Three of these slide radially in a gripper and carry the user's fingers. Measure z from the channel floor and radius from the gripper's axis, jaw closed.

- Channel: 22 wide, ending at radius 53.5. Plates at z 11 hold the jaw down and leave a 13 mm gap.
- A cover spans z 17.9 to 18.7 out to radius 28; fingers pass over it.
- Centre tube: radius 10.96.
- Drive hook: 12 × 3.5 on a web 5 wide, 3.7 high, leaning inward going up, 35° from the axis. It is 9 mm tall; at its top, z 6, the undersides are at radius 18.52, the outer face at 22.79. It rises 11.4 mm to move the jaw 8 mm out.
- Fingers: M4 at radii 33 and 49; 6 mm cross key and 5 mm pin at 41.
- End face: open recess for a switch target, its M3 at radius 41, z 4. Under two of the jaws a switch stands in a groove 13 wide, which opens the channel floor from radius 42 outward.
- Hook: pulls 1,017 N inward, pushes 1,198 N outward. Load on the fingers: 513 N outward, 604 N inward.
- Greased, unsealed; 1,200 a year.

The jaw is a slide, a wedge and a finger mount in one piece. I mill it from 16MnCr5, case-harden it and grind the working faces.

The section is an inverted T. Its base, 21.92 × 10.96, has 0.08 mm play across the channel and 0.04 in height, with 4.5 mm of shoulder under each plate. The 12 mm neck clears the gap by 0.5 a side. The pads reach z 19, so fingers pass 0.3 above the cover; the back steps down to 17.7 to run beneath it.

The body runs from radius 12, 1 mm clear of the tube, to 53.5. A slanted T-slot, 13.4 × 3.56 with a 6.4 neck, takes the hook with 0.03 mm at each working face.

Fully open, the lip tips stand free above the shoulders. Taking only the 3.1 mm of rooted lip, bending is about 620 × 2.1 × 6 / (3.1 × 3.37²) = 220 MPa.

Shallow pockets in both sides hold grease.

The model, in CadQuery:

```python
"""Jaw, closed. The origin is on the channel floor below the cross slot, 41 from the gripper's axis; x points outward, z up.

BODY_H, CHANNEL_Z and PISTON_Z are heights above the gripper's mounting face. The hub is the piece that carries the drive hooks.
"""

import math
import cadquery as cq

JAW_END_R = 53.5  # end of a closed jaw, and the flat under it
WEDGE_ANGLE = 35  # from the axis
WEDGE_RATIO = math.tan(math.radians(WEDGE_ANGLE))
EDGE = 0.4
LEAD = 0.3  # chamfer at the mouth of a small hole
ROOT = 0.5  # radius in the loaded inside corners of hardened pieces
DRILL_POINT = 140
TAP_DRILL = {3: 2.5, 4: 3.3, 5: 4.2, 8: 6.8}
BODY_H = 50
CHANNEL_W, CHANNEL_Z = 22, 39
PISTON_Z = 15.5  # the hub's shoulder on the piston, jaws closed
HEAD_HIGH = 29.5
FLANK_R = 14  # where the slanted flank meets the head's top
WEB_W, WEB_H, HOOK_W, HOOK_T = 5, 3.7, 12, 3.5  # square to the slope
JAW_OUT = 12.5
JAW_IN = -29
JAW_R = JAW_END_R - JAW_OUT  # the cross slot, from the axis
JAW_W, JAW_BASE_H = CHANNEL_W - 0.08, BODY_H - CHANNEL_Z - 0.04
PAD_W, PAD_L, JAW_H = 12, 25, 19
JAW_BACK_H = 17.7  # passes under the top cover
FINGER_M, FINGER_PITCH, FINGER_THREAD, FINGER_DEPTH = 4, 16, 9, 10.5
KEY_W, KEY_H, KEY_BAND = 6, 3.5, 0.025  # cross slot 6 +0.025/0
KEY_SLOT_W = KEY_W + KEY_BAND / 2
FINGER_PIN_D, FINGER_PIN_DEPTH, FINGER_PIN_UNDER = 5, 6, 0.6  # 5 H9
ARCH_W, ARCH_Z, ARCH_L = 8, 4, 12.5
TARGET_M, TARGET_THREAD, TARGET_DEPTH = 3, 6, 7.5  # for a switch target
GREASE_D, GREASE_DEPTH, GREASE_X, GREASE_Z = 5, 0.8, (-18, 0), 5.5
WEDGE_PLAY, WEDGE_BACK = 0.03, 0.3  # at each working face, and at the flank
WEDGE_SIDE = ROOT + 0.2  # keeps the edges of hook and lips off the roots, where the wheel runs out
NOSE_L, NOSE_H = 2, 14  # takes the tips off the lips
JAW_DATUM = (FLANK_R - JAW_R, PISTON_Z + HEAD_HIGH - CHANNEL_Z)
REAM_STOCK, REAM_UNDER = 0.2, 1  # the drill under a reamer: smaller, and deeper


def wedge_plane(datum):
    """Square to the slope: x runs across the jaw, y stands out from the hub's flank."""
    return cq.Plane(origin=(datum[0], 0, datum[1]), xDir=(0, -1, 0), normal=(-WEDGE_RATIO, 0, 1))


def stepped_hole(*steps, lead=0.0, point=DRILL_POINT):
    """A hole of (diameter, depth) steps down from the origin, with a chamfered mouth and the drill's point."""
    mouth, (last, deepest) = steps[0][0] / 2, steps[-1]
    corners, top = [(0, LEAD), (mouth + lead, LEAD), *([(mouth + lead, 0)] if lead else [])], lead
    for d, depth in steps:
        corners += [(d / 2, -top), (d / 2, -depth)]
        top = depth
    corners.append((0, -deepest - last / 2 * math.tan(math.radians(90 - point / 2))))
    return cq.Workplane("XZ").polyline(corners).close().revolve(360, (0, 0, 0), (0, 1, 0))


def tapped_hole(size, thread, depth, lead=LEAD):
    return stepped_hole((size, thread), (TAP_DRILL[size], depth), lead=lead)


def reamed_hole(d, depth, under=REAM_UNDER, point=DRILL_POINT):
    return stepped_hole((d, depth), (round(d - REAM_STOCK, 1), depth + under), lead=LEAD, point=point)


base, pad = JAW_W / 2, PAD_W / 2

# Inverted T
jaw = (
    cq.Workplane("YZ", origin=(JAW_IN, 0, 0))
    .polyline([(-base, 0), (base, 0), (base, JAW_BASE_H), (pad, JAW_BASE_H), (pad, JAW_H),
               (-pad, JAW_H), (-pad, JAW_BASE_H), (-base, JAW_BASE_H)])
    .close()
    .extrude(JAW_OUT - JAW_IN)
    .edges(cq.selectors.BoxSelector((JAW_IN + 1, -pad - 1, JAW_BASE_H - 1), (JAW_OUT - 1, pad + 1, JAW_BASE_H + 1)))
    .fillet(ROOT)
    .edges("|X and <Z")
    .chamfer(EDGE)
)

# Step behind the pads, nose, cross slot
step, nose = JAW_OUT - PAD_L, JAW_IN + NOSE_L
jaw = jaw.cut(
    cq.Workplane("XZ")
    .polyline([(step, JAW_H), (step, JAW_BACK_H), (nose, JAW_BACK_H), (nose, NOSE_H),
               (JAW_IN, NOSE_H), (JAW_IN, JAW_H)])
    .close()
    .extrude(JAW_W, both=True)
)
jaw = jaw.cut(cq.Workplane("XY", origin=(0, 0, JAW_H)).box(KEY_SLOT_W, 2 * JAW_W, 2 * KEY_H))

# Slanted end and T-slot for the hub's hook
slope = wedge_plane(JAW_DATUM)
flank = (
    cq.Workplane(slope)
    .moveTo(0, WEDGE_BACK - JAW_H / 2)
    .rect(2 * JAW_W, JAW_H)
    .extrude(2 * JAW_H, both=True)
)
web_slot = (
    cq.Workplane(slope)
    .moveTo(0, WEB_H / 2)
    .rect(WEB_W + 2 * WEDGE_SIDE, WEB_H)
    .extrude(2 * JAW_H, both=True)
)
hook_section = cq.Sketch().rect(HOOK_W + 2 * WEDGE_SIDE, HOOK_T + 2 * WEDGE_PLAY).vertices().fillet(ROOT)
hook_slot = (
    cq.Workplane(slope)
    .center(0, WEB_H + HOOK_T / 2)
    .placeSketch(hook_section)
    .extrude(2 * JAW_H, both=True)
)
jaw = jaw.cut(flank).cut(web_slot).cut(hook_slot)

# Arched recess, with the hole for a switch target
jaw = jaw.cut(
    cq.Workplane("YZ", origin=(JAW_OUT, 0, 0))
    .slot2D(2 * ARCH_Z + ARCH_W, ARCH_W, 90)
    .extrude(-ARCH_L)
)
jaw = jaw.cut(
    tapped_hole(TARGET_M, TARGET_THREAD, TARGET_DEPTH, lead=0)
    .rotate((0, 0, 0), (0, 1, 0), 90)
    .translate((JAW_OUT - ARCH_L, 0, ARCH_Z))
)

# Finger holes; the outer one runs into the recess
jaw = (
    jaw
    .cut(tapped_hole(FINGER_M, FINGER_THREAD, FINGER_DEPTH).translate((-FINGER_PITCH / 2, 0, JAW_H)))
    .cut(tapped_hole(FINGER_M, FINGER_THREAD, JAW_H - ARCH_Z).translate((FINGER_PITCH / 2, 0, JAW_H)))
    .cut(reamed_hole(FINGER_PIN_D, FINGER_PIN_DEPTH, under=FINGER_PIN_UNDER, point=180)
         .translate((0, 0, JAW_H - KEY_H)))
)

# Grease pockets in both flanks
for y in (-base, base):
    jaw = jaw.cut(
        cq.Workplane("XZ", origin=(0, y, 0))
        .pushPoints([(x, GREASE_Z) for x in GREASE_X])
        .circle(GREASE_D / 2)
        .extrude(GREASE_DEPTH, both=True)
    )

result = jaw
```
